A cable conduit follows a robot's arm and is held at four places, the ends of two moving loops. Each holding place uses two of the parts asked for here.

- Conduit: 53 mm outside diameter, slightly soft.
- Seat: a flat steel or iron face with two M6 threads 71 mm apart, the conduit's line midway between them.
- The conduit must neither slide nor twist. A loop weighs about 3 kg and swings with the arm at up to 95°/s.
- Fitters must be able to lift the conduit out without unplugging it, with one hand tool.
- Weld spatter and dust.
- 3,200 parts a year.

Lifting the conduit out sideways calls for a clamp split along its middle. Cutting both halves from one profile keeps it to a single part, and 3,200 a year justify an extrusion die. Each half is a 52 mm length of 6061-T6 sawn from the bar and drilled in a jig.

The bore is 51.8 mm, 1.2 mm under the conduit. When the halves close, they squeeze it enough to stop sliding and twisting, and because they meet metal to metal a fitter cannot crush it.

The back is flat and lies on the seat, or under the screw heads on the other half. Behind the bore 8.6 mm of metal remain. Ears widen the piece to 89 mm for two 6.6 mm holes at the 71 mm spacing, with about 6 mm of metal on either side of each hole. Two long M6 screws pass through both halves into the seat, so one hex key opens the clamp. The outer corners have a 3 mm radius.

The part in build123d (millimetres):

```python
"""Small clamp."""

from build123d import *

CENTRE = (0, 0)
CLEARANCE = {4: 4.5, 5: 5.5, 6: 6.6, 8: 9, 10: 11, 12: 13.5, 16: 17.5, 20: 24}
SMALL_CLAMP = 53
CLAMP_L = 52
CLAMP_WALL = 8
CLAMP_EAR = 18
CLAMP_GRIP = 1.2


def spot(axis, at, point):
    """The point (u, v) of a plane across an axis."""
    u, v = point
    return {"X": (at, u, v), "Y": (u, at, v), "Z": (u, v, at)}[axis]


def across(axis, at):
    return {"X": Plane.YZ.offset(at), "Y": Plane.XZ.offset(-at), "Z": Plane.XY.offset(at)}[axis]


def grid(us, vs):
    return [(u, v) for u in us for v in vs]


def outline(corners):
    """A polygon of corners (u, v) or (u, v, radius)."""
    points = [c[:2] for c in corners]
    if sum(a[0] * b[1] - b[0] * a[1] for a, b in zip(points, points[1:] + points[:1])) < 0:
        points.reverse()
    with BuildSketch() as sketch:
        Polygon(*points, align=None)
        for u, v, radius in (c for c in corners if len(c) == 3 and c[2]):
            fillet(sketch.vertices().sort_by_distance((u, v, 0))[0], radius)
    return sketch.sketch


def discs(d, *centres):
    with BuildSketch() as sketch:
        with Locations(*(centres or [CENTRE])):
            Circle(d / 2)
    return sketch.sketch


def pad(sketch, axis, start, end, draft=0, mode=Mode.ADD):
    """Extrudes a sketch along an axis; with draft it narrows toward the end."""
    way = Vector(spot(axis, 1 if end > start else -1, CENTRE))
    faces = [face if face.normal_at().dot(way) > 0 else -face for face in (across(axis, start) * sketch).faces()]
    extrude(faces, abs(end - start), dir=way, taper=draft, mode=mode)


def cut(sketch, axis, start, end, draft=0):
    pad(sketch, axis, start, end, draft, Mode.SUBTRACT)


def clamp_holes(bore_d):
    return grid((-(bore_d + CLAMP_EAR) / 2, (bore_d + CLAMP_EAR) / 2), (0,))


bore_d = SMALL_CLAMP

with BuildPart() as part:
    pad(outline([(-bore_d / 2 - CLAMP_EAR, 0), (bore_d / 2 + CLAMP_EAR, 0), (bore_d / 2 + CLAMP_EAR, bore_d / 2 + CLAMP_WALL, 3), (-bore_d / 2 - CLAMP_EAR, bore_d / 2 + CLAMP_WALL, 3)]),
        "Z", -CLAMP_L / 2, CLAMP_L / 2)
    cut(discs(bore_d - CLAMP_GRIP), "Z", -CLAMP_L, CLAMP_L)
    cut(discs(CLEARANCE[6], *clamp_holes(bore_d)), "Y", 0, bore_d)

result = part.part
```
